- Function: closes the underside of a robot's head round its moving ram, and locates the head cover's lower edge.
- Datum: x forward from the tower axis with the head at its zero position; z up from the head floor's underside.
- Cover: 1.5 mm sheet, outside half-width 56.3 mm at x 68 and 32 mm at x 176, front corners R4.5. Its lower edge rises from z -22.5 at x 68 to -0.5 at x 168, then runs level.
- Head floor: 6 mm thick, M3 threads at x 106, y ±38. It ends at x 135; forward of that the head is open.
- The ram and its rail move vertically through x 106 to 165, y -24 to 20.
- When the head draws back, a round column cap, 154 mm across, stands centred at x 27. Slots in it, from 49 to 61.5 mm either side of the centre line, have their floors at z -25.2 and can take the part's sides.
- No load but handling. Wiped with 70% ethanol.
- Quantity: 60 yearly.

The shape follows a tapered cover with a sloping edge, and 60 a year don't pay for a mould. I print it in PA12 powder and paint it.

The outside stands 2 mm beyond the cover and ends 0.2 mm below its edge, so from x 68 forward the raw sheet edge is covered from below. A lip 2.2 mm thick rises 5 mm inside the cover with 0.3 mm of play and locates it.

The floor is 2.5 mm thick. Its opening runs from y -25.5 to 21 and forward to x 167, which leaves the ram at least 1 mm.

At the back, a round cut of 78 mm radius clears the column cap by 1 mm when the head is drawn in. Beyond 49.5 mm from the centre line the sides continue back to x 68 and run in the cap's slots, 0.7 mm above their floors.

Two 10 mm posts reach up to the head floor. Their screw heads sit deep inside, with 4 mm of nylon above them, so an M3 x 10 screw uses the floor's full 6 mm.

The model, in CadQuery:

```python
"""Head trim. Here z = 0 is the cover's lowest edge, 22.5 below the head floor's underside; x and y are the brief's."""

import math
import cadquery as cq

CLEAR = {2: 2.4, 3: 3.4, 4: 4.5, 5: 5.5, 6: 6.6}  # clearance holes; a tapped hole has the screw's size

FOOT_H = 25
BASE_T = 10
SHEET = 1.5
BASE = FOOT_H + BASE_T
HUB_TOP = 65
TABLE = BASE + HUB_TOP
COLUMN_D = 154
RING_FLOOR = 15
PILLAR_L = 208
CAP_T = 17
CAP_Z = TABLE + RING_FLOOR + PILLAR_L
CAP_SLOT = (20, 49, 61.5)
REACH = (-27, 93)
RAIL15 = (180, 15, 10, 40, 16, 32, 58.8, 25)
FLOOR = CAP_Z + CAP_T + RAIL15[4]
HEAD_ROOT = (47, 61)
HEAD_TIP = (176, 32)
HEAD_CORNER = 4.5
FLANK_LEAN = math.atan2(HEAD_ROOT[1] - HEAD_TIP[1], HEAD_TIP[0] - HEAD_ROOT[0])
TRIM_Z, TRIM_X, TRIM_RISE = 333.5, (68, 168), 22
COVER_SCREWS = [(106, -38), (106, 38)]
RAM_X = (114, 162)
RAM_W = 40


def flank(x, inset=0):
    """Half the head's width there."""
    return HEAD_ROOT[1] - (x - HEAD_ROOT[0]) * math.tan(FLANK_LEAN) - inset / math.cos(FLANK_LEAN)


def wedge(root, inset):
    tip = HEAD_TIP[0] - inset
    return [(root, -flank(root, inset)), (tip, -flank(tip, inset)), (tip, flank(tip, inset)), (root, flank(root, inset))]


def head_block(z, inset, root=53):
    return (
        cq.Workplane("XY", origin=(0, 0, z))
        .polyline(wedge(root, inset))
        .close()
        .extrude(TRIM_RISE + 5)
        .edges("|Z")
        .edges(">X")
        .fillet(max(HEAD_CORNER - inset, 1))
    )


def under_head(z):
    """All that lies below the head cover's lower edge, from its lowest point."""
    return (
        cq.Workplane("XZ", origin=(0, 0, z))
        .polyline([(0, 0), (0, -30), (200, -30), (200, TRIM_RISE), (TRIM_X[1], TRIM_RISE), (TRIM_X[0], 0)])
        .close()
        .extrude(90, both=True)
    )


height = FLOOR - TRIM_Z

# locates the cover from inside
lip = head_block(0, SHEET + 0.3, 85).intersect(under_head(5))

# room for the cap when the head draws back
cap_room = (
    cq.Workplane("XY")
    .center(-REACH[0], 0)
    .circle(COLUMN_D / 2 + 1)
    .extrude(50, both=True)
    .intersect(cq.Workplane("XY").box(400, 2 * CAP_SLOT[1] + 1, 100))
)

column = cq.Workplane("XY").circle((COLUMN_D + 3) / 2).extrude(50, both=True)

ram_slot = cq.Workplane("XY", origin=(100, -25.5, -5)).box(
    RAM_X[1] + 5 - 100, RAM_W / 2 + 1 + 25.5, 6, centered=False
)

studs = cq.Workplane("XY", origin=(0, 0, -1)).pushPoints(COVER_SCREWS).circle(10 / 2).extrude(height + 1)
screw_holes = cq.Workplane("XY", origin=(0, 0, height)).pushPoints(COVER_SCREWS).circle(CLEAR[3] / 2).extrude(-30)
head_holes = cq.Workplane("XY", origin=(0, 0, -2)).pushPoints(COVER_SCREWS).circle(6.4 / 2).extrude(height - 2)

result = (
    head_block(-2, -2, TRIM_X[0])
    .faces("<Z")
    .edges()
    .fillet(1.5)
    .intersect(under_head(-0.2))
    .union(lip)
    .cut(head_block(0.5, 4))
    .cut(column)
    .cut(cap_room)
    .cut(ram_slot)
    .union(studs)
    .cut(screw_holes)
    .cut(head_holes)
)
```
